- Base of a welded column that carries a vertical measuring axis. 60 a year.
- Datum: middle of the front edge, at the underside; x to the right, y back, z up.
- Machine table: M8 threads at x ±60, y 16 and 134; 8 mm dowels at x ±60, y 113. A tight fit on the dowels must not stop it from being lifted off.
- Column: 87 wide, y 0 to 150, welded on. Its 12 mm thick front plate runs down to the machine table; it is 87 wide from y 0 to 3 and 77.5 wide from there to y 12. The other walls start 26 mm up.
- A cable chain's bracket seats on the left side, at x -75, with M5 screws at y 44 and 58, z 11.5. A cable clip needs an M4 screw there at y 124, z 20.
- Worst load: 1,080 N upward, 148 mm in front of the front edge.
- Dry shop air.

The foot is welded to the column, so it is S235 plate, milled to 150 x 150 x 26 mm.

Tipping about the rear edge, the load gives 1,080 x 298 mm = 322 N m. The front screws sit 134 mm from that edge, so each pulls 1.2 kN at most. That is light work for an M8. Their heads sink 9 mm into counterbores, with 17 mm of steel left below.

The screws stand 16.5 mm outside the column's walls, so a key goes straight down to them.

A notch 87 wide and 12 deep lets the front plate through to the sole, and the two can be welded over the foot's full thickness. Its inner corners have a 4 mm radius for the cutter, which starts 39.5 mm from the middle; the plate's narrower back ends at 38.7 mm and clears it.

Two M8 threads midway along the sides take jacking screws, which lift the foot off its dowels. The chain bracket's M5 threads are 8 mm deep and the clip's M4 is 7 mm deep.

The part in CadQuery (millimetres):

```python
"""Foot."""

import cadquery as cq

SIDES = (-1, 1)
PITCH = {2.5: 0.45, 3: 0.5, 4: 0.7, 5: 0.8, 6: 1, 8: 1.25}  # metric coarse threads
CLEAR = {2.5: 2.9, 3: 3.4, 4: 4.5, 5: 5.5, 8: 9}  # their clearance holes
COUNTERBORE = {3: (6, 3.2), 4: (7.5, 4.4), 8: (14, 9)}  # across and deep, for socket heads

SEAT_Y = 22
FOOT_W, FOOT_D, FOOT_T = 150, 150, 26
UPRIGHT_W = 87
FRONT_T = 12
FOOT_HOLE_X, FOOT_DOWEL_D = 60, 8
FOOT_BOLTS = [(s * FOOT_HOLE_X, y) for s in SIDES for y in (16, 134)]
FOOT_DOWELS = [(s * FOOT_HOLE_X, 113) for s in SIDES]
FOOT_JACKS = [(s * FOOT_HOLE_X, FOOT_D / 2) for s in SIDES]
CLIP_REACH = 11
FOOT_CLIP = (146, 9)
FOOT_CLIP_SCREW, FOOT_CLIP_THREAD = (FOOT_CLIP[0] - SEAT_Y, FOOT_CLIP[1] + CLIP_REACH), 7
LINK_H = 15
FIXED_PIVOT = (107.5, 25)
ANCHOR_Z = 1
ANCHOR_H = 21
ANCHOR_Y = FIXED_PIVOT[0] - LINK_H / 2
ANCHOR_SCREWS, ANCHOR_THREAD = [(y, ANCHOR_H / 2) for y in (-34, -20)], 8  # M5, y and z
FOOT_SIDE_SCREWS = [(ANCHOR_Y + y - SEAT_Y, ANCHOR_Z + z) for y, z in ANCHOR_SCREWS]


def drill_depth(size, depth):
    """How deep a blind thread's core hole goes."""
    return depth + 2.5 * PITCH[size]


def core(size):
    return round(size - PITCH[size] + 0.01, 1) if size > 3 else size - PITCH[size]


def side_holes(spots, d, depth):
    """Drillings into the left side, placed by y and z."""
    return cq.Workplane("YZ", origin=(-FOOT_W / 2, 0, 0)).pushPoints(spots).circle(d / 2).extrude(depth)


def tapped(spots, size, depth):
    return side_holes(spots, size, depth).union(side_holes(spots, core(size), drill_depth(size, depth)))


notch = (
    cq.Workplane("XY")
    .box(UPRIGHT_W, FRONT_T, FOOT_T, centered=(True, False, False))
    .edges("|Z and >Y")
    .fillet(4)
)

foot = (
    cq.Workplane("XY")
    .box(FOOT_W, FOOT_D, FOOT_T, centered=(True, False, False))
    .cut(notch)
    .faces(">Z")
    .workplane(origin=(0, 0, 0))
    .pushPoints(FOOT_BOLTS)
    .cboreHole(CLEAR[8], *COUNTERBORE[8])
    .faces(">Z")
    .workplane(origin=(0, 0, 0))
    .pushPoints(FOOT_DOWELS)
    .hole(FOOT_DOWEL_D)
    .faces(">Z")
    .workplane(origin=(0, 0, 0))
    .pushPoints(FOOT_JACKS)
    .hole(8)
    .cut(tapped(FOOT_SIDE_SCREWS, 5, ANCHOR_THREAD))
    .cut(tapped([FOOT_CLIP_SCREW], 4, FOOT_CLIP_THREAD))
)

result = foot
```
